- A toy robot's right forearm; it carries a saw wheel that a child spins with a finger.
- Datum: the elbow axis, forearm pointing forward.
- Upper arm: a knuckle 11 mm wide and 5.5 mm in radius turns on the axis. A toe on it reaches 8 mm forward when the arm is straight, its upper face 1 mm above the axis. With the elbow bent 90°, the arm's front face starts 5.5 mm ahead of the axis and leans 6° forward as it rises. The elbow bends 90° and must stop at both ends.
- A rubber ring stands 0.5 mm proud of the knuckle's torso-side face and should be squeezed about 0.3 mm.
- Hinge pin: steel, 2.5 × 20 mm, knurled below a 4 mm head; it goes in from the torso's side.
- Saw wheel: 28.8 mm across, lying flat, centre 43 mm forward. Its 4.9 mm bore is 3.9 mm long, with its middle 7 mm below the axis; the wheel's top rises 1.9 mm above the bore.
- Wheel's screw: flange-head tapping screw, 2.3 × 6 mm, head 7 mm across.
- Load: 90 N forward pull on the wheel.
- Yearly need: 100,000, for indoor play.

The pull acts well below any arm that can pass over the wheel, so bending decides the front end. The bracket is 4.6 mm deep. Beside the hub, 90 N × 6.3 mm over 25 mm³, plus 3 MPa of direct pull, makes about 25 MPa. Corners may see up to 38 MPa, against 42 MPa for ABS, so this wants a pull test. A haunch under the bracket, a thicker wrist wall and two ribs lead the load into the roof.

The wheel runs on a 4.6 mm stud, 4.3 mm long, with a pilot hole for a flange-head screw.

At the elbow two cheeks stand 11.2 mm apart, which leaves the ring its 0.3 mm of squeeze, and their mouth is ramped to ease the ring in. The pin's hole is 2.55 mm, sunk for the head and blind at the far side. A cross wall stops the elbow both ways.

Blue ABS, injection moulded and open below, so that the core hollows it in one pull. The haunch is therefore 11.4 mm wide at the bracket and only 11.2 mm at its foot: a foot of 12 mm would hook the core by about 0.3 mm at each side.

The part in CadQuery (millimetres):

```python
"""Saw forearm."""

import math
import cadquery as cq


def both(half):
    """A symmetric outline from its one half, top to bottom."""
    return half + [(-x, y) for x, y in half[::-1]]


def rect(u0, u1, v0, v1):
    return [(u0, v0), (u1, v0), (u1, v1), (u0, v1)]


UPPER_ARM = 30
SAW_REACH = 43
DRAFT = 1
TAPER = math.tan(math.radians(DRAFT))
LINE_W, LINE_DEEP, RELIEF = 0.4, 0.3, 0.5
PLAY = 0.2
PIN_D = 2.5
PIN_L = 20
PIN_HEAD_D = 4
PIN_HOLE = PIN_D + 0.05
PIN_SEAT, PIN_ROOM, PIN_WEB = 10.4, 0.6, 5.6  # the head's seat from the fork's middle, room beyond the tip, the solid web round the pin
FORK_RAMP = 0.9  # a fork's mouth is so much wider at each side, and eases the ring in
FLANGE_SCREW_L = 6
PILOT_D = 1.8
KNUCKLE_HALF, KNUCKLE_R = 5.5, 5.5
ARM_DEPTH, ARM_CREASE = 7.3, -13.7
ARM_LEAN = (ARM_DEPTH - KNUCKLE_R) / (UPPER_ARM + ARM_CREASE + 0.5)
TOE_FACE = 1
FOREARM_BASE, FOREARM_FACE = -11, -28
FOREARM_BODY = ([(10.8, FOREARM_BASE), (10.5, 0.8), (6.3, 4.8)], -25, -7)
WRIST_FRAME = ([(11.8, FOREARM_BASE), (11.5, 1.6), (7.4, 5.2)], FOREARM_FACE, -23.5)
FORE_FRAME = ([(11.4, FOREARM_BASE), (11.1, 2.2), (7.8, 5.3), (5.6, 12.2)], -22.2, -18.7)
ELBOW_FRAME = ([(11.6, FOREARM_BASE), (11.3, 2), (8.2, 6), (6, 12.5)], -10.4, -6.7)
BARREL_R, BARREL_Z, BARREL_TIP, BARREL_BAND = 5.7, 4.7, -26.8, -12
FOREARM_CHEEK = [(FOREARM_BASE, 5.3, 11.9, -9, 7.6), (2.5, 5.4, 11.6, -8.8, 7.3), (5.2, 5.5, 11.5, -8.7, 4)]  # z, x from, x to, y from, y to
SIDE_PLATES = [[(FOREARM_BASE, 8.7, 12.4, -17, 5.8), (3.5, 9, 12.1, -15.5, 5.5), (7.3, 9.1, 11.9, -8, 5), (8.5, 9.8, 11, -5, 4)],
               [(FOREARM_BASE, 11, 13.3, -14, 4.5), (4, 11, 13, -9, 4.1), (5, 11, 12.4, -7.5, 3.1)],
               [(FOREARM_BASE, 11, 14.2, -4, 3.2), (-7.2, 11, 14.1, -3.8, 3), (-6.5, 11, 13.5, -3, 2.4)],
               [(FOREARM_BASE, 10, 13, -23, -17.5), (-9.8, 10, 12.9, -22.9, -17.6), (-9, 10, 11.8, -22.5, -18)]]
FOREARM_ROOM = [(-12, -9.5, 9.5, -26.7, -7.2), (0.3, -9.2, 9.2, -26.45, -7.45), (3.2, -5.4, 5.4, -26.3, -7.6)]
BARREL_ROOM = [(1, -4.2, 4.2, -25.1, -7.8), (6, -4, 4, -24.9, -8), (8.6, -1.7, 1.7, -24.6, -8.4)]
CHEEK_ROOM = [(-12, 7.25, 10.7, -15.3, 6.1), (1.8, 7.5, 10.3, -10.4, 5.7), (3.2, 7.6, 10.2, -9.8, 4.4)]
ELBOW_RAMP = 4.8  # where the fork's mouth begins
FRAME_NOTCH = [(2.5, 5.2, 1.3), (-5.2, -2.5, 1.3)]  # x from, x to, length
GILLS, GILL, GILL_STEP, GILL_FLOOR = 3, rect(9.2, 10.6, -21.4, -20.9), 0.95, 3.2
BARREL_MARK = both([(0.25, -22.6), (0.25, -24), (1.3, -24.8), (1, -25.2), (0.1, -24.6)])
BRACKET = [(-2.9, both([(7, -27), (7, -28.2), (5.9, -29.6), (3.2, -SAW_REACH)])), (1.7, both([(6, -27), (6, -28), (4.9, -29.4), (2.2, -SAW_REACH)]))]
BRACKET_BLEND = [(1.2, -5.4, 5.4, -30.2, -27), (2.6, -5, 5, -27.9, -27)]
WRIST_PAD = [(-8, -7.4, 7.4, -27, -26.3), (-5, -7.5, 7.5, -27, -25.6), (1.5, -7.6, 7.6, -27, -25.4), (3.6, -5.6, 5.6, -27, -25.3)]
WRIST_RIB = [(-9, 4.4, 5.7, -27, -24.5), (0.5, 4.25, 5.85, -27, -11), (3.8, 4.2, 5.9, -27, -10.9)]
HUB_D = 7.4
HUB_TOP = 2.1
HUB_FOOT = -4.9
HUB_DIMPLE = 2.8
STUD_D, STUD_END, HAUNCH = 4.6, -9.2, 2


def prism(points, start, end, plane="XY"):
    return cq.Workplane(plane).workplane(offset=start).polyline(points).close().extrude(end - start)


def hull(rows, plane="XY"):
    """A ruled loft through rows (level, outline)."""
    sections = [cq.Workplane(plane).workplane(offset=level).polyline(points).close().val() for level, points in rows]
    return cq.Workplane(obj=cq.Solid.makeLoft(sections, True))


def block(rows):
    """A loft upward through rectangles (z, x from, x to, y from, y to)."""
    return hull([(z, rect(*sides)) for z, *sides in rows])


def mirrored(body):
    return body.mirror("YZ", union=True)


def frame(profile, front, back, bevel=0.6, back_taper=TAPER):
    """One of the forearm's cross frames, with draft and bevelled front edges."""
    (wide, below), (narrow, top) = profile[-2:]
    rows = [(z, half, front - (top - z) * TAPER, back + (top - z) * back_taper) for half, z in profile[:-1]]
    rows += [(top - bevel, narrow + bevel * (wide - narrow) / (top - below), front, back + bevel * back_taper), (top, narrow, front + bevel, back)]
    return hull([(z, both([(half, y1), (half, y0 + bevel), (half - bevel, y0)])) for z, half, y0, y1 in rows])


def elbow_slot(wider=0):
    """The room between the forearm's cheeks, narrowest at the cross wall's lower edge."""
    half = KNUCKLE_HALF + PLAY / 2 + wider
    return both([(half + 0.2, TOE_FACE + 12), (half, TOE_FACE), (half + 0.2, FOREARM_BASE - 1)])


def elbow_fork():
    """That room with the ramps at its mouth."""
    back = FOREARM_CHEEK[0][-1]
    return hull([(2 * -back + ELBOW_RAMP, elbow_slot(2 * FORK_RAMP)), (-ELBOW_RAMP, elbow_slot()), (12, elbow_slot())], "XZ")


def cheek_rooms():
    """Each cheek is cored from below, but for a web round the pin."""
    half = PIN_WEB / 2
    web = (
        cq.Workplane("YZ")
        .moveTo(-half - 0.1, 6)
        .lineTo(-half, 0)
        .threePointArc((0, -half), (half, 0))
        .lineTo(half + 0.1, 6)
        .close()
        .extrude(15)
    )
    return mirrored(block(CHEEK_ROOM).cut(web))


def pin_bore():
    """Cutter along x for a fork: a well that sinks the pin's head, a lead-in, and a hole that ends blind in the far cheek."""
    hole, well, end = PIN_HOLE / 2, (PIN_HEAD_D + PLAY) / 2, PIN_L - PIN_SEAT + PIN_ROOM
    return (
        cq.Workplane("XZ")
        .polyline([(-15, 0), (-15, well + 0.08), (-PIN_SEAT, well), (-PIN_SEAT, hole + 0.3), (0.3 - PIN_SEAT, hole), (end, hole), (end, 0)])
        .close()
        .revolve(360, (0, 0, 0), (1, 0, 0))
    )


barrel = (
    cq.Workplane("YZ", origin=(0, 0, BARREL_Z))
    .polyline([(BARREL_TIP, 0), (BARREL_TIP + 0.2, BARREL_R - 1.2), (BARREL_TIP + 1.3, BARREL_R),
               (BARREL_BAND, BARREL_R), (BARREL_BAND + 0.2, BARREL_R + RELIEF), (-9, BARREL_R + RELIEF), (-9, 0)])
    .close()
    .revolve(360, (0, 0, 0), (1, 0, 0))
)
arm = (
    frame(*FOREARM_BODY)
    .union(frame(*WRIST_FRAME, bevel=1.2))
    .union(frame(*FORE_FRAME))
    .union(frame(*ELBOW_FRAME, back_taper=0.02 + ARM_LEAN))
    .union(barrel)
    .union(mirrored(block(FOREARM_CHEEK)))
)
for rows in SIDE_PLATES:
    arm = arm.union(mirrored(block(rows)))

# Notches and panel lines in the frames' tops, and gills on their shoulders
for profile, front, back in (FORE_FRAME, ELBOW_FRAME):
    top = profile[-1][1]
    arm = arm.cut(prism(rect(-7, 7, back - 1.2 - LINE_W / 2, back - 1.2 + LINE_W / 2), top - LINE_DEEP, 20))
    arm = arm.cut(prism(rect(-LINE_W / 2, LINE_W / 2, front - 1, front + 1.4), top - LINE_DEEP, 20))
    for x0, x1, length in FRAME_NOTCH:
        arm = arm.cut(prism(rect(x0, x1, front - 1, front + length), top - RELIEF - 0.2, 20))
gills = mirrored(prism(GILL, GILL_FLOOR, 9))
for k in range(GILLS):
    arm = arm.cut(gills.translate((0, k * GILL_STEP, 0)))
arm = arm.cut(prism(BARREL_MARK, BARREL_Z + BARREL_R - LINE_DEEP - 0.1, 12))

# Open below; the cross wall in front of the knuckle stops the elbow both ways
arm = arm.cut(block(FOREARM_ROOM)).cut(block(BARREL_ROOM)).cut(cheek_rooms())
slot = prism([(-9, -12), (-9, TOE_FACE), (-KNUCKLE_R - 0.05 - ARM_LEAN * TOE_FACE, TOE_FACE), (-KNUCKLE_R - 0.05 - ARM_LEAN * 13, 13), (12, 13), (12, -12)], -9, 9, "YZ")
arm = arm.cut(slot.intersect(elbow_fork()))

# A shallow recess under the bracket, drafted toward the open side
hub, stud, under = HUB_D / 2, STUD_D / 2, BRACKET[0][0]
half = BRACKET[0][1][0][0]
arm = arm.cut(block([(FOREARM_BASE - 1, -half - 0.2, half + 0.2, -40, FOREARM_FACE + 0.15), (under, -half, half, 0.3 - 40, FOREARM_FACE)]))

arm = arm.union(hull(BRACKET)).union(block(BRACKET_BLEND))
arm = arm.union(block([(under - HAUNCH, -5.6, 5.6, FOREARM_FACE + 0.1, FOREARM_FACE + 1), (under, -5.7, 5.7, FOREARM_FACE - HAUNCH, FOREARM_FACE + 1)]))  # narrower at its foot, so that the core draws

# A thicker wrist wall and two ribs lead the bracket's load into the roof
arm = arm.union(block(WRIST_PAD)).union(mirrored(block(WRIST_RIB)))

# The pin goes in from the torso's side
arm = arm.cut(pin_bore().rotate((0, 0, 0), (0, 0, 1), 180))
arm = arm.cut(prism(rect(-LINE_W / 2, LINE_W / 2, hub + 1 - SAW_REACH, BRACKET_BLEND[0][3] - 0.2), BRACKET[1][0] - LINE_DEEP, 3))

spindle = (
    cq.Workplane("XZ", origin=(0, -SAW_REACH, 0))
    .polyline([(0, HUB_TOP), (hub - 0.9, HUB_TOP), (hub - 0.1, HUB_TOP - 0.8), (hub, under), (hub - 0.1, HUB_FOOT), (stud, HUB_FOOT), (stud - 0.04, STUD_END), (0, STUD_END)])
    .close()
    .revolve(360, (0, 0, 0), (0, 1, 0))
)
dimple = cq.Workplane("XY", origin=(0, -SAW_REACH, HUB_TOP)).polygon(6, HUB_DIMPLE).extrude(-RELIEF)
pilot = cq.Workplane("XY", origin=(0, -SAW_REACH, STUD_END)).circle(PILOT_D / 2).extrude(FLANGE_SCREW_L + 1.5)

result = arm.union(spindle).cut(dimple).cut(pilot)
```
